This part holds two antennas and a receiver at the tail of a camera quadcopter. Datum: top of the bottom plate at z = 0, craft's centre at x = y = 0, tail toward +y.

- Two round posts, 3.5 mm in diameter and 27 mm tall, stand at (±11.5, 84). They are all there is to hold on to.
- A top deck will rest on the posts at z = 27 and end before y = 88.
- Two RP-SMA sockets: 6.35 mm thread, 10.5 mm long from a hexagon flange 8 mm across flats and 2 mm thick, with an 8 mm nut. They point up and back at 45°. Users tighten antennas by hand, so the sockets must not turn.
- Two 3.5 mm battery leads come from the front at (±5, 62), 7 mm up, and rise near y = 76.
- A small receiver is tied on ahead of the posts.
- Crashes bend the antennas. 3,000 a year.

Antennas get knocked, so the holder should bend and spring back: TPU. That also settles how it holds on. Two sleeves 12 mm long have 3.4 mm bores that stretch over the 3.5 mm posts, with no screws.

Behind the posts a hood rises to a 3 mm wall sloped at 45°, clear of the deck. The sockets sit 10.4 mm apart down the slope, so nuts 9.2 mm over their corners pass each other. Each flange lies in a hexagon pocket 1.8 mm deep, which stops it turning. Being 0.2 mm shallower than the flange, the pocket leaves it slightly proud.

A central opening lets the battery leads rise just ahead of the sleeves. In front, a 3 mm tray has a 12 x 7 mm slot for the receiver's tie.

It is injection moulded, parted at z = 24 with 1° of draft both ways on the outside. The pockets' lower flats run out downward so the core can draw, and two blind holes core out the thick hood wall against sinking.

The model, in FreeCAD:

```python
"""Tail holder."""

import math
import FreeCAD as App
import Part
from FreeCAD import Vector

END_POST_X = 11.5
END_POST_Y = 84
POST_H = 27
DRAFT = 1
HOLDER_PART = 24  # height of the mould's parting
HOLDER_PLAN = [(8.2, 55.3), (8.6, 67), (14.2, 76), (15.2, 85.5), (9.6, 94), (6.6, 109)]
HOLDER_OPENING = [(6.5, 72), (10.8, 78.4), (7.8, 81.5), (7.4, 88), (6.6, 94), (4.5, 106)]
TRAY_Z, TRAY_END, SLEEVE_Z, SLEEVE_BORE = (22.5, 25.5), 69, 15, 3.4
TRAY_SLOT_W, TRAY_SLOT_Y = 12, (59.4, 66.4)
CORED_X, CORED_Y, CORED_D = 10, 88.5, 2.4  # keeps the hood's wall from sinking
ARM_END, HOOD_FROM, HOLDER_ROUND = 79, 88, 7
SHOULDER_X, SHOULDER_R = 6.5, 6
WALL_TOP, WALL_SLOPE, WALL_L, WALL_T = (92.4, 33.8), 45, 20, 3
SMA_AT = (4.8, 15.2)
SMA_HOLE = 6.4
SMA_PAD_FROM, SMA_POCKET = 1, 1.8  # a pad behind the wall; its hexagon pockets keep the sockets from turning
SMA_AF = 8


def polar(radius, angle):
    return radius * math.cos(math.radians(angle)), radius * math.sin(math.radians(angle))


def both_sides(half):
    """A closed outline from its +x half."""
    return half + [(-x, y) for x, y in reversed(half)]


def rounded(points, radii, z, inset=0):
    """An anticlockwise polygon at height z, its corners rounded, then the whole outline moved in by inset."""
    points = [Vector(x, y, z) for x, y in points]
    up = Vector(0, 0, 1)
    corners = []
    for k, (p, radius) in enumerate(zip(points, radii)):
        if not radius:
            corners.append([p])
            continue
        before = (p - points[k - 1]).normalize()
        after = (points[(k + 1) % len(points)] - p).normalize()
        side = 1 if before.cross(after).z > 0 else -1  # -1 at a hollow corner
        reach = radius * math.tan(before.getAngle(after) / 2)
        start, end = p - before * reach, p + after * reach
        centre = start + up.cross(before) * (side * radius)
        middle = centre + (p - centre).normalize() * (radius - side * inset)
        corners.append([start + up.cross(before) * inset, middle, end + up.cross(after) * inset])
    edges = []
    for k, corner in enumerate(corners):
        edges.append(Part.makeLine(corners[k - 1][-1], corner[0]))
        if len(corner) == 3:
            edges.append(Part.Arc(*corner).toShape())
    return Part.Wire(edges)


def drafted(points, radius, z, height, draft):
    """A rounded polygon drawn upwards, narrowing by the draft."""
    radii = [radius] * len(points)
    inset = height * math.tan(math.radians(draft))
    return Part.makeLoft([rounded(points, radii, z), rounded(points, radii, z + height, inset)], True, True)


TAIL_POSTS = [(-END_POST_X, END_POST_Y), (END_POST_X, END_POST_Y)]
WALL_AXIS, WALL_DOWN = Vector(0, *polar(1, 90 - WALL_SLOPE)), Vector(0, *polar(1, -WALL_SLOPE))


def on_wall(down, out, x=0):
    """A point of the holder's antenna wall, so far down its slope and out of its middle."""
    return Vector(x, *WALL_TOP) + WALL_DOWN * down + WALL_AXIS * out


def side_view(points):
    """A profile (y, z), drawn right through the holder's width."""
    corners = [Vector(-30, y, z) for y, z in points]
    return Part.Face(Part.makePolygon(corners + corners[:1])).extrude(Vector(60, 0, 0))


def holder_hollow():
    """The opening for the leads, which runs on under the antenna wall and its pad."""
    face, pad = -WALL_T / 2, -WALL_T / 2 - SMA_POCKET
    roof = [on_wall(WALL_L + 5, pad), on_wall(SMA_PAD_FROM + SMA_POCKET + 0.1, pad), on_wall(SMA_PAD_FROM, face), on_wall(0, face)]
    foot, top = roof[0], roof[-1]
    opening = drafted(both_sides(HOLDER_OPENING), 1, SLEEVE_Z - 1, top.z - SLEEVE_Z + 1, DRAFT / 2)
    return opening.common(side_view([(TRAY_END, 0), (foot.y, 0), *[(p.y, p.z) for p in roof], (TRAY_END, top.z)]))


def tray_slot():
    """For the tie that holds a receiver."""
    outline = both_sides([(TRAY_SLOT_W / 2, y) for y in TRAY_SLOT_Y])
    return drafted(outline, 0.5, TRAY_Z[0], TRAY_Z[1] - TRAY_Z[0], DRAFT)


def socket_pocket(down):
    """The hexagon for a socket's flange; its two lower flats fall away, so that the core draws straight down."""
    corner = SMA_AF / 2 / math.cos(math.radians(30))
    points = []
    for k in range(7):
        x, y = polar(corner, 30 + 60 * k)
        points.append(on_wall(down + y, -WALL_T / 2, x))
    points[-1] = points[0]
    flange = Part.Face(Part.makePolygon(points))
    pocket = flange.extrude(WALL_AXIS * -SMA_POCKET)
    return pocket.fuse(flange.extrude(Vector(0, 0, -SMA_POCKET / WALL_AXIS.z))).removeSplitter()


def socket_hole(down):
    return Part.makeCylinder(SMA_HOLE / 2, WALL_T, on_wall(down, -WALL_T / 2), WALL_AXIS)


def shoulders():
    """What is cut away around the hood's round shoulders."""
    def at(x, y):
        return on_wall(-WALL_L - 5, WALL_T / 2 - SHOULDER_R + y, x)

    low = math.degrees(math.asin(1 / SHOULDER_R))
    (x0, y0), (x1, y1) = polar(SHOULDER_R, low), polar(SHOULDER_R, (low + 90) / 2)
    x0, x1 = x0 + SHOULDER_X, x1 + SHOULDER_X
    profile = Part.Wire([
        Part.makeLine(at(20, y0), at(20, 1 + SHOULDER_R)),
        Part.makeLine(at(20, 1 + SHOULDER_R), at(-20, 1 + SHOULDER_R)),
        Part.makeLine(at(-20, 1 + SHOULDER_R), at(-20, y0)),
        Part.makeLine(at(-20, y0), at(-x0, y0)),
        Part.Arc(at(-x0, y0), at(-x1, y1), at(-SHOULDER_X, SHOULDER_R)).toShape(),
        Part.makeLine(at(-SHOULDER_X, SHOULDER_R), at(SHOULDER_X, SHOULDER_R)),
        Part.Arc(at(SHOULDER_X, SHOULDER_R), at(x1, y1), at(x0, y0)).toShape(),
        Part.makeLine(at(x0, y0), at(20, y0)),
    ])
    return Part.Face(profile).extrude(WALL_DOWN * (2 * (WALL_L + 5)))


wall = [on_wall(0, -WALL_T / 2), on_wall(0, WALL_T / 2), on_wall(WALL_L, WALL_T / 2)]
front, heel = HOLDER_PLAN[0][1] - 1, wall[-1].y - (wall[-1].z - SLEEVE_Z)

plans = []
radii = [1] + [HOLDER_ROUND] * 4 + [0]
for rise in (-POST_H / 2, 0, POST_H / 2):  # drafted both ways from the parting
    inset = abs(rise) * math.tan(math.radians(DRAFT))
    outline = both_sides([(x - inset, y + inset * (k == 0)) for k, (x, y) in enumerate(HOLDER_PLAN)])
    plans.append(rounded(outline, radii + radii[::-1], HOLDER_PART + rise))
holder = Part.makeLoft(plans, True, True)
holder = holder.common(side_view([(front, TRAY_Z[0]), (front, TRAY_Z[1]), (TRAY_END, TRAY_Z[1]), (ARM_END, POST_H), (HOOD_FROM, POST_H),
                                  *[(p.y, p.z) for p in wall], (heel, SLEEVE_Z), (ARM_END, SLEEVE_Z), (TRAY_END, TRAY_Z[0])]))
holder = holder.cut(shoulders())  # the hood's round shoulders
holder = holder.cut(holder_hollow())
holder = holder.cut(tray_slot())
for x, y in TAIL_POSTS:
    holder = holder.cut(Part.makeCylinder(SLEEVE_BORE / 2, 50, Vector(x, y, 0)))
for side in (-1, 1):
    holder = holder.cut(Part.makeCone(CORED_D / 2, CORED_D / 2 - 0.2, HOLDER_PART - SLEEVE_Z, Vector(side * CORED_X, CORED_Y, SLEEVE_Z)))
for down in SMA_AT:
    holder = holder.cut(socket_pocket(down))
    holder = holder.cut(socket_hole(down))

result = holder.removeSplitter()
Part.show(result)
```
